Two flat cables, 1.6 × 8 mm, must follow a robot's wrist through ±120°. Design the fixed housing in which 380 mm of each winds and unwinds, bent no tighter than 13 mm and touching no metal.

Heights are from the forearm's seat; x runs from the pivot axis toward the elbow.

- Below: a Ø64 flange, 3 mm high, with four M3 heads another 3 mm high on Ø56, at 45° to x. A 5 mm port at x = 28, shut by an M5 set screw that stands 2 mm above the flange, must stay reachable for a 3 mm setting pin.
- Fixing: M3 threads at x = 39, ±9 mm, on a flat 12 mm wide.
- Middle: a Ø25 core turns with the wrist. Its Ø64 lid runs at height 16, and has a 6 mm hole that meets the port at mid-swing.
- The cables leave toward the elbow at ±26 mm.
- Cover bosses, Ø10, stand at x = 8, ±39.5 mm.

It is dry inside. We build 400 arms a year.

Round walls, curved exits and hidden pockets in one piece point to sintered PA12. At 400 a year it saves a mould, and smooth nylon is kind to a sliding cable. Sintered PA12 comes out grainy, though, so have the tray vapour-smoothed.

The winding chamber is 65 mm across and 8.6 mm deep, so an 8 mm cable has 0.6 mm of freedom under the lid. Its rim ends at height 16, where the lid runs. A 26 mm hole gives the core 0.5 mm all round.

Each cable leaves through a slot 2.2 mm wide, curved at 15 mm radius, which respects the 13 mm limit. The tip beside each slot is rounded so that it can't scrape.

The floor rests on the flange. Pockets underneath clear the screw heads and leave 1.2 mm of nylon between them and the cables. A 6 mm hole leads to the pin's port, but it lies in the winding chamber, and the cables can lie across it. With the power off, ease them aside with a blunt 5 mm plastic rod through the lid's hole, slide one turn of 0.2 mm polyester film down round it into the tray's hole, and draw the rod out. The film keeps the cables off the key, the pin and the M5 set screw, which has 5.6 mm to come out through. One foot reaches 3 mm lower to the forearm's seat, and its two M3 heads are sunk, with 6 mm of nylon under them.

The part in OpenSCAD (millimetres):

```openscad
// Lead tray, drawn upside down: the origin is on the pivot axis at the rim (height 16), and z points down to the forearm's seat.

$fn = 192;
eps = 0.01;

LEAD = 0.5;
ZERO_PORT = 5;
CLEARANCE = 3.4;  // M3
COUNTERBORE = 6.5;
STUB_SEAT = 42;
STUB_THICK = 3;
STUB_PCD = 56;
STUB_COUNT = 4;
DRUM_D = 25;
CHAMBER = 32.5;
CHAMBER_FLOOR = 49.4;
CHAMBER_TOP = 58;
CASSETTE_WALL = 1.2;
CASSETTE_PLAY = 0.5;
GATE = [15, 2.2];  // radius and width of the tray's two ways out
TRAY_FOOT = [39, 10];  // place and width of its foot
TRAY_SCREWS = 9;
TRAY_GRIP = 6;

BAND = 1.6;
OUTER_TURN = CHAMBER - 0.75 * BAND;

x = TRAY_FOOT[0];
wide = TRAY_FOOT[1];
z = 26;
floor_z = CHAMBER_TOP - CHAMBER_FLOOR;
under = CHAMBER_TOP - STUB_SEAT - STUB_THICK;
foot = CHAMBER_TOP - STUB_SEAT;
screw_points = [for (k = [-1, 1]) [x, k * TRAY_SCREWS]];

function polar(r, angle) = r * [cos(angle), sin(angle)];

module rod(d, z0, z1) {
    translate([0, 0, z0]) cylinder(d = d, h = z1 - z0);
}

// A cable's way out of the chamber, at z to the side of the pivot axis: it leaves the wall, bends and runs out along x.
module gate(z) {
    angle = asin((z - GATE[0]) / (OUTER_TURN + GATE[0]));
    centre = polar(OUTER_TURN + GATE[0], angle);
    outer = GATE[0] + GATE[1] / 2;
    inner = GATE[0] - GATE[1] / 2;
    steps = 64;
    polygon(concat(
        [for (i = [0:steps]) centre + polar(outer, 180 + angle - i * (90 + angle) / steps)],
        [centre + [x, outer], centre + [x, inner]],
        [for (i = [steps:-1:0]) centre + polar(inner, 180 + angle - i * (90 + angle) / steps)]
    ));
}

module chamber() {
    // rounds the tip beside each gate
    offset(r = -LEAD) offset(r = LEAD) {
        circle(r = CHAMBER);
        for (k = [-1, 1]) gate(k * z);
    }
}

difference() {
    union() {
        linear_extrude(under) hull() {
            circle(r = CHAMBER + 1.5);
            for (k = [-1, 1]) translate([x, k * z]) circle(d = wide);
        }
        linear_extrude(foot) hull()
            for (p = screw_points) translate(p) circle(d = wide);
    }

    translate([0, 0, -eps]) linear_extrude(floor_z + eps) chamber();

    rod(DRUM_D + 2 * CASSETTE_PLAY, -eps, under + eps);
    translate([STUB_PCD / 2, 0, 0]) rod(ZERO_PORT + 1, -eps, under + eps);

    for (k = [0:STUB_COUNT - 1])
        translate(polar(STUB_PCD / 2, (k + 0.5) * 360 / STUB_COUNT))
            rod(COUNTERBORE, floor_z + CASSETTE_WALL, under + eps);

    for (p = screw_points) translate(p) {
        rod(CLEARANCE, -eps, foot + eps);
        rod(COUNTERBORE, -eps, foot - TRAY_GRIP);
    }
}
```
